This bladed rotor of a turbomolecular pump spins at 33,000 rpm in vacuum, clockwise from above, at up to 120 °C, and drives gas downward; 400 are built a year. Heights count from the steel shaft's top face, 48 mm across, which has a 16 mm socket 9 deep and six M6 threads on a 29 mm circle. A fixed column is 100 mm across up to −26 and tapers to 80 mm at its end at −14, with screw heads to −9 within 38 mm radius; its foot is 136 mm across up to −162, with screw heads to −157 within 67 mm radius; fixed blade rings, in halves that slide in from the sides, 202 mm across at their outer ends and held apart by spacers of that bore, start at −69, −57, −45 and −33 (4.5 high, 144 mm bore), −21 and −4 (7 high, 130 bore), and 13 and 40 (12 high, 78 bore); a grooved sleeve of 151.6 mm bore spans −174 to −78, and a guard lies at 73.5.

Strength for weight decides the material: 7075-T6, turned to a bell and five-axis milled in one piece. The bell clears the column by 2 mm. Its lower end is a plain drum, 150 mm across with a 6 mm wall, which carries about 174 MPa as a spinning ring and leaves 0.8 mm to the sleeve for growth.

Nine blade rows, 200 mm across, fit between the fixed rings with 1.5 mm above and below. The top blades start at 42 mm radius. With an even section they would pull ρω²(R² − r²)/2 = 138 MPa at the root, so they thin from about 3 mm to 1, which brings it near 105 MPa, and root fillets are 2 mm.

A pilot 16.02 mm across is drawn into the steel socket, where heat tightens it. Twelve M3 holes in the top rim take balance screws. The second balancing plane is in the thrust disc at the shaft's lower end, so the rotor is balanced together with shaft and disc.

The model, in build123d:

```python
"""Rotor. Names that end in _Z are heights over the pump's floor; the solid's origin is at HUB_Z, the shaft's top face."""

from itertools import accumulate
from math import hypot, radians, sin, tan
from build123d import *

EDGE = 0.3
CLEAR = {3: 3.4, 4: 4.5, 5: 5.5, 6: 6.6, 8: 9, 12: 14}
TAPPED = {3: 7.5, 4: 10, 5: 11, 6: 12, 8: 15, 12: 24}  # depth of blind threads
INLET_Z = 330
INLET_R = 101
FLANGE_T = 16
FLANGE_Z = INLET_Z - FLANGE_T
SHOULDER_Z = FLANGE_Z + 3
BLADES = {"lower": (75, 4.5, 36, 25, 20, 1.2), "middle": (68, 7, 32, 45, 30, 1.5), "upper": (42, 12, 20, 60, 30, 1.5)}
STAGES = 4 * ["lower"] + 2 * ["middle"] + 2 * ["upper"]
TAPER, ROOT_FILLET = {"lower": (1.4, 0.8), "middle": (2.2, 1), "upper": (3, 1)}, 2  # the rotor's blades: thickness at root and tip
TIP_R = 100
RIB_W = 3
BLADE_GAP = 1.5
PITCH = {kind: 2 * (blade[1] + BLADE_GAP) for kind, blade in BLADES.items()}
STACK_Z = SHOULDER_Z - sum(PITCH[kind] for kind in STAGES)
STATOR_ROWS = list(zip(STAGES, accumulate((PITCH[kind] for kind in STAGES), initial=STACK_Z)))
ROTOR_ROWS = [(kind, z + PITCH[kind] / 2) for kind, z in [("lower", STACK_Z - PITCH["lower"]), *STATOR_ROWS]]
DRUM_R, DRUM_WALL, DRUM_Z, BELL_R = BLADES["lower"][0], 6, 95, 52
HUB_Z, HUB_T, WELL_R, ROTOR_SCREWS = 250, 26, 24, (14.5, 6, 0)
PILOT_R, PILOT_L, PILOT_FIT = 8, 8, 0.01  # the bell's pilot sits in the steel shaft, so that heat tightens it
BELL_TRIM = (32, 12, 0)


def around(circle, z=0):
    return [Pos(Z=z) * place for place in PolarLocations(*circle).local_locations]


def turned(*corners, foot=0, edge=EDGE):
    """Revolves a half section, given anticlockwise as (radius, height) or (radius, height, fillet); outside corners are chamfered."""
    points = [Vector(c[0], c[1] - foot) for c in corners]
    with BuildPart() as body:
        with BuildSketch(Plane.XZ) as section:
            Polygon(*points, align=None)
            for corner, before, point, after in zip(corners, points[-1:] + points, points, points[1:] + points):
                vertex = section.vertices().sort_by_distance(point)[0]
                come, go = (point - before).normalized(), (after - point).normalized()
                if len(corner) == 3:
                    fillet(vertex, corner[2])
                elif edge and point.X > 0 and come.cross(go).Z > 0.999:
                    chamfer(vertex, edge)
        revolve(axis=Axis.Z)
    return body.part


def ring(inner, outer, height, edge=EDGE):
    return turned((inner, 0), (outer, 0), (outer, height), (inner, height), edge=edge)


def tapped_hole(d):
    Hole(d / 2, TAPPED[d])


def blade_sections(kind, lean, taper=None):
    """A blade's sections just beyond root and tip, as x and four corners (y, z); its top edge leans toward lean * Y."""
    root_r, height, _, *angles, even = BLADES[kind]
    for x, angle, thick in zip((root_r - 2, INLET_R + 1), angles, taper or (even, even)):
        run, half = lean * height / 2 / tan(radians(angle)), thick / 2 / sin(radians(angle))
        yield x, [(-run - half, 0), (-run + half, 0), (run + half, height), (run - half, height)]


def blade(kind, lean, taper=None):
    with BuildPart() as vane:
        for x, corners in blade_sections(kind, lean, taper):
            with BuildSketch(Plane.YZ.offset(x)):
                Polygon(*corners, align=None)
        loft(ruled=True)
    return vane.part


def rotor_row(kind):
    root_r, height, count = BLADES[kind][:3]
    vane = blade(kind, -1, TAPER[kind]) & Cylinder(TIP_R, 50, rotation=(0, 0, 180))
    with BuildPart() as row:
        add(ring(root_r - 2 * RIB_W, root_r, height, edge=0))
        with PolarLocations(0, count, 180 / count):
            add(vane)
        fillet(row.edges().filter_by(GeomType.BSPLINE).filter_by(lambda edge: hypot((edge @ 0.5).X, (edge @ 0.5).Y) < root_r + 1), ROOT_FILLET)
    return row.part


def rotor_bell(discs=True):
    """The rotor as turned, with a full disc for each row of blades, or with none."""
    outside, neck_r = [], DRUM_R
    for (kind, z), above in zip(ROTOR_ROWS, STAGES + [None]):
        top = z + BLADES[kind][1]
        outside += [(neck_r, z), (TIP_R, z), (TIP_R, top)] if discs else [(neck_r, top)]
        neck_r = BLADES[above][0] - RIB_W - BLADE_GAP if above else WELL_R
        outside += [(neck_r, top)] * (neck_r != outside[-1][0])
    inner_r, pilot_r, shoulder = DRUM_R - DRUM_WALL, PILOT_R + PILOT_FIT, ROTOR_ROWS[0][1] - 8
    return turned((inner_r, DRUM_Z, 0.5), (DRUM_R, DRUM_Z, 0.5), *outside, (neck_r, HUB_Z + HUB_T, 4), (0, HUB_Z + HUB_T), (0, HUB_Z - PILOT_L),
                  (pilot_r, HUB_Z - PILOT_L, 0.8), (pilot_r, HUB_Z), (36, HUB_Z, 8), (BELL_R, HUB_Z - 20, 12), (BELL_R, shoulder + 6, 5),
                  (inner_r, shoulder - 10, 10), foot=HUB_Z, edge=0)


rows = {kind: rotor_row(kind) for kind in BLADES}
with BuildPart() as rotor:
    add([rotor_bell(discs=False), *[Pos(Z=z - HUB_Z) * rows[kind] for kind, z in ROTOR_ROWS]])
    with PolarLocations(*ROTOR_SCREWS):
        Hole(CLEAR[6] / 2, HUB_T)
    with Locations(around(BELL_TRIM, SHOULDER_Z - BLADE_GAP - HUB_Z)):
        tapped_hole(3)
    Hole(CLEAR[6] / 2, HUB_T - TAPPED[6])
    with Locations((0, 0, HUB_T)):  # vents the pilot's socket, and takes a jacking screw
        tapped_hole(6)

result = rotor.part
```
